In a 12 V motor's aluminium end shield, this part carries a live brass brush guide and insulates it from the casting. Measured outward from the motor's axis, the guide is a 9 x 13 mm tube from 17.5 to 34 mm with a groove 3 mm wide and 0.5 mm deep across one 13 mm side at 29.5 mm, a lead clip grips it up to 24.5 mm, the shield offers an 18 mm bore that ends at a flat face at 40 mm, and an M4 screw presses from the side at 33 mm. An M14 x 1 cap screws in from outside and clamps a contact on the guide's end; the air reaches about 100 °C, and 20,000 are needed a year.

It must insulate, stay hard under a clamping cap at 100 °C and grip a metal tube. Phenolic does all three without the creep of a thermoplastic, and it is pressed round the guide, so nothing has to be fitted or glued. It fills the guide's groove, which takes the cap's thrust.

- **Body:** 17.75 mm in diameter for the 18 mm bore, with 0.6° of draft. It starts at 25 mm, just clear of the lead clip.
- **Rim:** 19 mm wide and 1 mm thick, it seats on the shield's face at 40 mm and sets the depth.
- **Flat:** 8.2 mm from the axis, for the M4 screw, which stops the holder from turning and clamps it. It leaves 1.7 mm over the guide.
- **Cap thread:** moulded as a plain hole, then tapped M14 x 1, 5.4 mm deep; the wall round it is about 1.9 mm, and 1.2 mm at the flat.

CAD program (CadQuery, mm):

```python
"""Brush holder."""

import math
import cadquery as cq

PITCH = {4: 0.7, 5: 0.8, 6: 1, 10: 1, 14: 1}
BRUSH_FACE = 40
HOLDER_D, HOLDER_RIM_D, HOLDER_RIM_T, HOLDER_FROM, HOLDER_FLAT = 18, 19, 1, 25, 8.2
HOLDER_PLAY, HOLDER_DRAFT = 0.25, 0.6
GUIDE_W = 9
GUIDE_H = 13
GUIDE_CORNER = 1.5
GUIDE_FROM = 17.5
GUIDE_TO = 34
GUIDE_KEY_AT, GUIDE_KEY_W, GUIDE_KEY_T = 29.5, 3, 0.5  # a groove that the holder fills, against the cap's thrust
CAP_THREAD = 14
HOLDER_TAP = 5.4
SET_SCREW_R = 33


def inside(contour):
    """The solid inside this contour of radii and heights, revolved about z."""
    points = [(0, contour[0][1]), *contour, (0, contour[-1][1])]
    return cq.Workplane("XZ").polyline(points).close().revolve(360, (0, 0, 0), (0, 1, 0))


def guide_outside():
    guide = (
        cq.Workplane("XY", origin=(0, 0, GUIDE_FROM))
        .rect(GUIDE_W, GUIDE_H)
        .extrude(GUIDE_TO - GUIDE_FROM)
        .edges("|Z")
        .fillet(GUIDE_CORNER)
    )
    key = cq.Workplane("XY", origin=(GUIDE_W / 2, 0, GUIDE_KEY_AT)).box(2 * GUIDE_KEY_T, GUIDE_H, GUIDE_KEY_W)
    return guide.cut(key)


HOLDER_TO = BRUSH_FACE + HOLDER_RIM_T


def brush_holder_moulding():
    slope = math.tan(math.radians(HOLDER_DRAFT))
    r = (HOLDER_D - HOLDER_PLAY) / 2
    rim_r = HOLDER_RIM_D / 2
    holder = inside([
        (r - (BRUSH_FACE - HOLDER_FROM) * slope, HOLDER_FROM),
        (r, BRUSH_FACE),
        (rim_r, BRUSH_FACE),
        (rim_r, HOLDER_TO - 0.3),
        (rim_r - 0.3, HOLDER_TO),
    ])
    holder = holder.faces("<Z").edges().fillet(0.6)

    # for the set screw
    flat = (
        cq.Workplane("XY")
        .box(HOLDER_D, 2, HOLDER_D, centered=(True, False, False))
        .translate((0, -2, 3 - HOLDER_D))
        .rotate((0, 0, 0), (1, 0, 0), HOLDER_DRAFT)
        .translate((0, -HOLDER_FLAT, SET_SCREW_R))
    )

    bore_r = (CAP_THREAD - PITCH[CAP_THREAD]) / 2 + 0.05
    bore = inside([(bore_r - (HOLDER_TO - GUIDE_TO) * slope, GUIDE_TO), (bore_r, HOLDER_TO)])
    return holder.cut(flat).cut(bore).cut(guide_outside())


tap = cq.Workplane("XY", origin=(0, 0, HOLDER_TO - HOLDER_TAP)).circle(CAP_THREAD / 2).extrude(HOLDER_TAP)

result = brush_holder_moulding().cut(tap)
```
